Dishes on a robot's tray must not slide when it stops hard or climbs a ramp. A loose liner for the tray's floor is needed.

- The floor is flat, 386 x 344 mm with corner radii of 22 mm, and meets its walls in a fillet of 1.5 mm radius.
- Four flush screw heads in the floor should be covered.
- The lowest side wall stands 11 mm above the floor and must still work as a rim.
- Hardest stop: 3.8 m/s². Steepest ramp: 10 degrees.
- Hot plates, fat and dish soap; staff take it out daily to wash it, without tools.
- 1,000 a year.

The stop asks for a friction of 3.8 / 9.81 = 0.39 and the ramp for tan 10° = 0.18. Clean, dry silicone grips glazed china better than that, and it stands hot plates, fat and washing. How it holds when wet has to be tried.

The mat is 383 x 341 mm with corners of 20.5 mm radius. It ends where the floor's fillet begins, so it lies flat instead of riding up at the edge, and the walls keep it from wandering. It needs no glue and lifts out for washing.

At 2 mm it covers the screw heads and leaves 9 mm of rim at the lowest side. A plain outline in sheet is work for a steel-rule die; a mould would add nothing.

The model, in FreeCAD:

```python
"""Middle mat."""

import FreeCAD as App
import Part
from FreeCAD import Vector

WALL = 3
INSIDE_R = WALL / 2  # inside corners between walls
TRAYS = {"top": (203, 178, 791, 3), "middle": (203, 190, 548, 3), "bottom": (198, 202, 303, 0)}
TRAY_R = 32
TRAY_RIM_W = 10
TRAY_END_W = 18
MAT_T = 2


def mat_size(tray):
    """Width, length and corner radius."""
    half_x, half_y = TRAYS[tray][:2]
    return 2 * (half_x - TRAY_RIM_W - INSIDE_R), 2 * (half_y - TRAY_END_W - INSIDE_R), TRAY_R - TRAY_RIM_W - INSIDE_R


tray = "middle"

width, length, radius = mat_size(tray)
mat = Part.makeBox(width, length, MAT_T, Vector(-width / 2, -length / 2, 0))
corners = [e for e in mat.Edges if abs(e.CenterOfMass.z - MAT_T / 2) < 1e-4]
mat = mat.makeFillet(radius, corners)

result = mat
Part.show(result)
```
